Each side of an underwater vehicle's hull has a shelf that carries thrusters, foam and shell; that makes 80 a year, in salt water. Measure x outward from the hull's centre plane and y from midships; the shelf's underside is the height datum. It is fixed to an upright plate, outer face at x 68, with M4 threads at y ±40 and ±150, 11 below the datum. A vertical thruster's duct, 94 across, passes through at x 131, leaning 20 degrees outward. Its flange rests on top, with M3 screws at x 89 and 173, y ±39, and it pushes 30 N up or down. Two level thrusters hang below from M3 threads at (132.5, ±122.7) and (113.7, ±129.5). A side panel below takes screws at radius 198.5, 14 degrees to each side of the x axis. The shell above has an inner rim radius of 205.4, and its M4 screws come down at (93, ±146) and need threads here.

A shelf fixed along one straight edge wants a sheet with one fold. I laser-cut it from 1.5 mm 5052 aluminium and fold a flange down, 20 deep and 370 long, against the upright plate. Four M4 screws hold it. Its two 9 mm holes at y ±172 serve only the lower shelf, which the same program draws and where they clear a screw's head; here they stay empty.

The thruster's 30 N act 63 mm out from the plate. The two screws at y ±40 take most of it, so I count only the 80 mm of bend between them: 30 × 63 / (80 × 1.5² / 6) = 63 MPa. 5052-H32 yields at about 190 MPa, so 1.5 mm is thick enough for this load.

The rim has a radius of 205 and fits inside the shell with 0.4 to spare. The leaning duct cuts the sheet in an ellipse about 94 / cos 20° = 100 long, so its opening is a slot of 102 by 95.

M4 threads cut in 1.5 mm sheet would have only two turns. The shell's and the duct's screws therefore go into self-clinching nuts, for which I cut 5.4 and 4.25 mm holes. The usual M3 nut has a shank of up to 4.22 mm, so a hole of 4.2 would be up to 0.02 too tight. The level thrusters' and the panel's screws pass through 3.4 mm holes.

The model, in FreeCAD:

```python
"""Deck."""

import math
import FreeCAD as App
import Part
from FreeCAD import Vector

CLEAR = {2: 2.4, 3: 3.4, 4: 4.5, 5: 5.5, 6: 6.6}  # ISO 273, medium
SIGNS = (1, -1)
RIGHT = Vector(1, 0, 0)
UP = Vector(0, 0, 1)


def polar(radius, degrees):
    return radius * math.cos(math.radians(degrees)), radius * math.sin(math.radians(degrees))


BAY = 63  # half the height of the thruster bay
SPINE = 63  # half the room between the cheeks
CHEEK_T = 5
CHEEK_OUT = SPINE + CHEEK_T
RAIL_Z = 52  # the rows of screws in the upright plates, so far above and below the bay's middle
DECK_SCREW_Y = {True: (-150, -40, 40, 150), False: (-150, -94, 94, 150)}  # upper deck, lower deck
SADDLE_Y = -172
DECK_T, DECK_R, DECK_BEND = 1.5, 205, 2
DECK_FLANGE, DECK_FLANGE_HALF, DECK_RELIEF_D = 20, 185, 9
CLINCH = {3: (4.25, 6.3, 1.5), 4: (5.4, 7.9, 2)}  # self-clinching nuts: hole, diameter, height
LIFT_X = 131
LIFT_HOLE = (102, 95)
LIFT_EAR = (42, 39)
JET_X, JET_R, JET_HALF = 88, 47.5, 75  # where a jet passes the lower deck; from there down it has room to drift 30 fore or aft
UPPER_SCREWS = [(93, s * 146) for s in SIGNS]
LOWER_SCREWS = [(80, s * 148) for s in SIGNS]
PANEL_SCREWS = [polar(198.5, s * 14) for s in SIGNS]
MOUTH_X, MOUTH_Y, TOE = 140.5, 174, 20
DUCT_L = 48
SPIDER_T = 6
EAR_SCREW_X = 10


def thruster_place(sx, sy):
    """The pod's face in the hull; x points outward."""
    along, across = polar(1, TOE)
    way = Vector(sx * across, sy * along, 0)
    x_dir = Vector(sx * along, -sy * across, 0)
    at = Vector(sx * MOUTH_X, sy * MOUTH_Y, 0) - way * (DUCT_L + SPIDER_T)
    return App.Placement(at, App.Rotation(x_dir, way.cross(x_dir), way, "ZXY"))


LIFT_SCREWS = [(LIFT_X + sx * LIFT_EAR[0], sy * LIFT_EAR[1]) for sx in SIGNS for sy in SIGNS]
EAR_HOLES = [Vector(sx * EAR_SCREW_X, sy * BAY, SPIDER_T / 2) for sy in SIGNS for sx in SIGNS]
DECK_EAR_HOLES = [tuple(thruster_place(1, sy).multVec(at))[:2] for sy in SIGNS for at in EAR_HOLES[:2]]


def jet_way():
    """What the lower deck leaves open for a lift thruster's jet."""
    half = JET_X + JET_R
    way = Part.makeBox(2 * half, 2 * JET_HALF, DECK_T + 2, Vector(-half, -JET_HALF, -1))
    corners = [e for e in way.Edges if e.BoundBox.ZLength > DECK_T]
    return way.makeFillet(JET_R, corners)


def lift_way():
    """The slot for a lift thruster in the upper deck."""
    r = LIFT_HOLE[1] / 2
    left = LIFT_X - LIFT_HOLE[0] / 2 + r
    right = LIFT_X + LIFT_HOLE[0] / 2 - r
    wire = Part.Wire([
        Part.makeLine(Vector(left, -r, -1), Vector(right, -r, -1)),
        Part.Arc(Vector(right, -r, -1), Vector(right + r, 0, -1), Vector(right, r, -1)).toShape(),
        Part.makeLine(Vector(right, r, -1), Vector(left, r, -1)),
        Part.Arc(Vector(left, r, -1), Vector(left - r, 0, -1), Vector(left, -r, -1)).toShape(),
    ])
    return Part.Face(wire).extrude(UP * (DECK_T + 2))


def deck_plan(upper):
    """A deck's flat part; z = 0 is its face toward the bay. The upper one carries a lift thruster, whose jet passes the lower one."""
    x = CHEEK_OUT + DECK_T + DECK_BEND
    y = math.sqrt(DECK_R**2 - x**2)
    outline = Part.Wire([
        Part.Arc(Vector(x, -y, 0), Vector(DECK_R, 0, 0), Vector(x, y, 0)).toShape(),
        Part.makeLine(Vector(x, y, 0), Vector(x, -y, 0)),
    ])
    plate = Part.Face(outline).extrude(UP * DECK_T)

    holes = [(at, CLEAR[3]) for at in DECK_EAR_HOLES + PANEL_SCREWS]
    holes += [(at, CLINCH[4][0]) for at in (UPPER_SCREWS if upper else LOWER_SCREWS)]
    if upper:
        holes += [(at, CLINCH[3][0]) for at in LIFT_SCREWS]
    tools = [Part.makeCylinder(d / 2, DECK_T + 2, Vector(at[0], at[1], -1)) for at, d in holes]
    tools.append(lift_way() if upper else jet_way())
    return plate.cut(tools)


def deck_flange_holes(upper):
    return [(y, CLEAR[4]) for y in DECK_SCREW_Y[upper]] + [(s * SADDLE_Y, DECK_RELIEF_D) for s in SIGNS]


def bend_section(thickness, radius, leg, x, y):
    """A right-angled bend and its leg. The sheet's underside comes from +x to (x, y, 0); the leg hangs down."""
    outer = radius + thickness
    c = math.sqrt(0.5)

    def point(px, pz):
        return Vector(x + px, y, pz)

    return Part.Face(Part.Wire([
        Part.makeLine(point(0, 0), point(0, thickness)),
        Part.Arc(point(0, thickness), point(-outer * c, outer * c - radius), point(-outer, -radius)).toShape(),
        Part.makeLine(point(-outer, -radius), point(-outer, -leg)),
        Part.makeLine(point(-outer, -leg), point(-radius, -leg)),
        Part.makeLine(point(-radius, -leg), point(-radius, -radius)),
        Part.Arc(point(-radius, -radius), point(-radius * c, radius * c - radius), point(0, 0)).toShape(),
    ]))


upper = True

section = bend_section(DECK_T, DECK_BEND, DECK_FLANGE, CHEEK_OUT + DECK_T + DECK_BEND, DECK_FLANGE_HALF)
flange = section.extrude(Vector(0, -2 * DECK_FLANGE_HALF, 0))
deck = deck_plan(upper).fuse(flange).removeSplitter()
deck = deck.cut([
    Part.makeCylinder(d / 2, DECK_T + 2, Vector(CHEEK_OUT - 1, y, RAIL_Z - BAY), RIGHT)
    for y, d in deck_flange_holes(upper)
])

result = deck
Part.show(result)
```
